- First reduction gear in the wheel drive of a small household robot: takes 5,500 rpm from the motor and passes it on.
- Runs free on a fixed 2 mm steel pin. Datum: pin axis, and z from the outside of the gearcase's motor-side wall, which is 2 mm thick.
- Thrust faces: 5 mm bosses ending at z = 2.8 and z = 10.6.
- Driven by a brass pinion: 10 teeth, module 0.5, 20 degrees, shift +0.35, 16.5 mm away, z = 2.5 to 7.
- Drives a nylon wheel: 51 teeth, same module, shift -0.35, 16.5 mm away on the opposite side, z = 6.6 to 10.1.
- That wheel stands on a 4 mm post, which ends at z = 6.4.
- Case walls stand 14.8 mm from the pin axis.
- Motor torque: 3.3 mN m rated, 7.4 mN m at the current limit.
- Greased, closed against dust.
- 100,000 a year.

The centre distances settle the teeth. 16.5 mm at module 0.5 makes 66 teeth in a pair, so this gear has 56 teeth towards the motor and 15 towards the next wheel. The large wheel is shifted -0.35 and the small one +0.35 to suit their mates.

Both are moulded as one piece in acetal, which runs well on steel and against nylon. At the current limit the small teeth carry 7.4 x 5.6 / 3.75 = 11 N. On 3.5 mm of shared face that is about 18 MPa at the root, with a form factor of 0.35.

The large wheel is 3 mm wide and ends 0.6 mm below the next wheel. At 28.65 mm over its tips it clears both the case and the post. The whole gear is 7.4 mm long, which leaves 0.4 mm of end play, and its bore has 0.12 mm of clearance. A recess thins the web to 1.5 mm, so that it cools evenly and stays round. A lug beside the hub takes the gate, clear of the thrust face.

The part in FreeCAD (millimetres):

```python
"""First gear. Its z = 0 is the large wheel's end face, which sits at z = 3 in the gearcase."""

import math
import FreeCAD as App
import Part
from FreeCAD import Vector

LEAD = 0.3  # chamfer at the mouth of a bore
MODULE, SHIFT, BACKLASH = 0.5, 0.35, 0.08
WHEEL_1 = 56
PINION_2 = 15
PIN = 2
GEAR_GATE = 3.8  # from the axis: on a lug beside the hub, clear of the boss that the hub runs on


def tan(angle):
    return math.tan(math.radians(angle))


def polar(r, angle):
    return Vector(r * math.cos(math.radians(angle)), r * math.sin(math.radians(angle)), 0)


def curve(*points):
    """A closed outline; a point in a list is the middle of an arc."""
    edges, points = [], [*points, points[0]]
    for a, b, c in zip(points, points[1:], [*points[2:], None]):
        if not isinstance(a, list):
            line = Part.Arc(a, b[0], c) if isinstance(b, list) else Part.LineSegment(a, b)
            edges.append(line.toShape())
    return Part.Face(Part.Wire(edges))


def slot(x0, x1, y, d):
    r = d / 2
    return curve(Vector(x0, y - r, 0), Vector(x1, y - r, 0), [Vector(x1 + r, y, 0)],
                 Vector(x1, y + r, 0), Vector(x0, y + r, 0), [Vector(x0 - r, y, 0)])


def block(face, z0, z1):
    return face.translated(Vector(0, 0, z0)).extrude(Vector(0, 0, z1 - z0))


def bore(d, z0, z1, lead=LEAD):
    """A hole, d across, with a lead-in at its mouth, z0."""
    hole = Part.makeCylinder(d / 2, z1 - z0, Vector(0, 0, z0))
    mouth = Part.makeCone(d / 2 + lead, d / 2 - 0.1, lead + 0.1, Vector(0, 0, z0))
    return hole.fuse(mouth)


def teeth(count):
    shift = SHIFT if count < 20 else -SHIFT
    pitch = MODULE * count / 2
    base, root, tip = pitch * math.cos(math.radians(20)), pitch - MODULE * (1.25 - shift), pitch + MODULE * (1 + shift)
    thick = MODULE * (math.pi / 2 + 2 * shift * tan(20)) - BACKLASH * (count > 20)

    def half(r):
        angle = math.acos(base / max(r, base))
        return math.degrees(thick / (2 * pitch) + tan(20) - math.radians(20) - math.tan(angle) + angle)

    start, points = max(root, base), []
    for k in range(count):
        for s in (-1, 1):
            flank = [polar(r, 360 * k / count + s * half(r)) for r in (root, start, (start + tip) / 2, tip)]
            points += [*flank[:start > root], flank[1], [flank[2]], flank[3]][::-s]
    return curve(*points)


def web(count, hub, z0, z1):
    """The hollow in a wheel's face between hub and rim."""
    outer = Part.makeCylinder(MODULE * count / 2 - 2.4, z1 - z0, Vector(0, 0, z0))
    return outer.cut(Part.makeCylinder(hub / 2, z1 - z0, Vector(0, 0, z0)))


wheel = WHEEL_1
pinion = PINION_2
width = 3
length = 7.4

gear = block(teeth(wheel), 0, width).fuse(block(teeth(pinion), width, length))
gear = gear.cut(bore(PIN + 0.12, 0, length))
gear = gear.cut(web(wheel, 5.5, 0, width - 1.5).cut(block(slot(0, GEAR_GATE, 0, 1.6), 0, width)))

result = gear.removeSplitter()
Part.show(result)
```
